Owners of a pool cleaner undo one part to lift out its insides. That part also clamps them in place. Heights from the frame's ring face, on the tube's axis, in mm:

- Frame: ring 82 across, its face at 0. Above it a neck of 75.2, up to 9.6, with a bore of 72. On the neck is a right-hand thread, 0.9 high, pitch 3, starting at 2.8, with 1.75 turns.
- The insert's flat shoulder lies at −9.4, between radius 20.8 and 27. A rubber flange under the insert must stay squeezed when the part is tight, no more and no less.
- A pipe rises through the middle and must pass. It is 41.6 at the insert's shoulder and narrows evenly to 40 at 59.6; above that it is nowhere wider.
- A fixed plug beside the frame comes to 41.9 from the axis.
- Hand torque up to 5 N m, wet fingers; 100 N pull along the axis.
- Sun, chlorine. 60,000 a year.

I make it a union nut in UV-stabilised PP, as plain PP turns brittle in the sun. It stands a pool's chlorine, slides well on a wet thread and lets a shallow female thread strip off the mould's core. The skirt stops hard on the frame's ring, so the squeeze on the rubber depends on lengths and not on how strong the owner is. An inner tube reaches 9.4 mm down from there to the insert's shoulder. The rubber's spring keeps the thread loaded.

The threads overlap by 0.75 mm over 1.75 turns, about 310 mm². At 5 N m and a friction of 0.2 the nut presses with some 310 N, so the thread sees 1 MPa; the 100 N pull adds 0.3 MPa.

Five N m at the rim is 120 N, too much for a smooth wet ring, so twelve flutes are cut into the outside. The diameter is 83.4 mm, just inside the plug. Six ribs under the top brace it, and enter the neck's bore before the thread bites.

CAD program (CadQuery, mm):

```python
"""Collar. A union nut that seats on the frame's ring; its inner tube then holds the insert down on its rubber flange, whose spring keeps the thread tight.
z runs up the tube's axis; the ring's face, the brief's 0, is at z = 131.4."""

import cadquery as cq

DRAFT = 0.75
WALL = 2.7
BARREL_TOP_S = 131.4
BARREL_BORE = (34.8, 36)
COLLAR_THREAD_R, COLLAR_THREAD_S, COLLAR_TURNS, THREAD_TOP_S = 37.6, 134.2, 1.75, 141
THREAD_PITCH, THREAD_DEPTH, THREAD_CREST, THREAD_PLAY = 3, 0.9, 0.7, 0.15  # a moulded thread, as deep as will strip off its core
HOUSING_TOP_S = 122
PIPE_R = 20
COLLAR_R, COLLAR_TOP_S, COLLAR_BOSS_S, COLLAR_FLUTES = 41.7, 149, 155, 12
COLLAR_FLUTE_CUTS = [(10.5, 42.3, 12), (7, 47.5, 33)]  # a flute's lower and upper part: radius, distance from the axis at the skirt, lean
COLLAR_RIBS, COLLAR_RIB_S = 6, 131  # they brace its top, and lead it into the neck before the thread bites


def rib(span, thick, root, tip):
    """A rib along z that spans these x, thinning from its root to its tip."""
    return (
        cq.Workplane("XY", origin=(sum(span) / 2, 0, root))
        .rect(span[1] - span[0], thick)
        .extrude(tip - root, taper=DRAFT)
    )


def thread_ridge(root, start, turns):
    """The ridge of a right-hand moulded thread on the root radius of its male part; the female ridge lies just under the male one."""
    flank, sunk = 0.6, THREAD_DEPTH + 0.6
    crest = root + THREAD_PLAY
    foot = crest + sunk
    start -= THREAD_CREST + flank * (THREAD_DEPTH - THREAD_PLAY) + 0.03
    half = THREAD_CREST / 2
    helix = cq.Wire.makeHelix(THREAD_PITCH, THREAD_PITCH * turns, root, center=cq.Vector(0, 0, start))
    return (
        cq.Workplane("XZ")
        .polyline([
            (foot, start - half - flank * sunk),
            (crest, start - half),
            (crest, start + half),
            (foot, start + half + flank * sunk),
        ])
        .close()
        .sweep(cq.Workplane(obj=helix), isFrenet=True)
    )


bore, skirt, under = COLLAR_THREAD_R + THREAD_DEPTH + THREAD_PLAY, BARREL_TOP_S, COLLAR_TOP_S - WALL

profile = (
    cq.Workplane("XY")
    .moveTo(PIPE_R + 1.2, HOUSING_TOP_S)
    .lineTo(23.2, HOUSING_TOP_S)
    .lineTo(23.6, under)
    .lineTo(BARREL_BORE[1] - 2, under)
    .lineTo(BARREL_BORE[1] + 0.5, THREAD_TOP_S + 1.5)
    .lineTo(bore - 0.05, THREAD_TOP_S + 0.3)
    .lineTo(bore + 0.12, skirt)
    .lineTo(COLLAR_R, skirt)
    .lineTo(COLLAR_R - 0.08, skirt + 4)
    .threePointArc((COLLAR_R - 0.9, skirt + 10.5), (COLLAR_R - 3.6, COLLAR_TOP_S))
    .lineTo(26.5, COLLAR_TOP_S)
    .lineTo(23, COLLAR_BOSS_S)
    .lineTo(PIPE_R + 0.7, COLLAR_BOSS_S)
    .close()
)
section = cq.Sketch().face(profile.val())
for u, v, radius in [(23.6, under, 1), (BARREL_BORE[1] - 2, under, 1.5), (COLLAR_R - 3.6, COLLAR_TOP_S, 1.5)]:
    section = section.vertices(cq.selectors.NearestToPointSelector((u, v, 0))).fillet(radius).reset()

collar = cq.Workplane("XZ").placeSketch(section).revolve(360, (0, 0, 0), (0, 1, 0))
collar = collar.union(thread_ridge(COLLAR_THREAD_R, COLLAR_THREAD_S, COLLAR_TURNS))

brace = rib((22.5, BARREL_BORE[1] - 0.3), 1.8, under + 0.5, COLLAR_RIB_S).val()
collar = collar.union(
    cq.Workplane("XY")
    .polarArray(0, 180 / COLLAR_FLUTES, 360, COLLAR_RIBS)
    .eachpoint(lambda loc: brace.moved(loc))
)

for radius, depth, lean in COLLAR_FLUTE_CUTS:
    flute = (
        cq.Workplane("XY")
        .center(radius, 0)
        .circle(radius)
        .extrude(30)
        .rotate((0, 0, 0), (0, 1, 0), -lean)
        .translate((0, 0, skirt))
        .val()
    )
    collar = collar.cut(
        cq.Workplane("XY")
        .polarArray(depth, 0, 360, COLLAR_FLUTES)
        .eachpoint(lambda loc: flute.moved(loc))
    )

result = collar
```
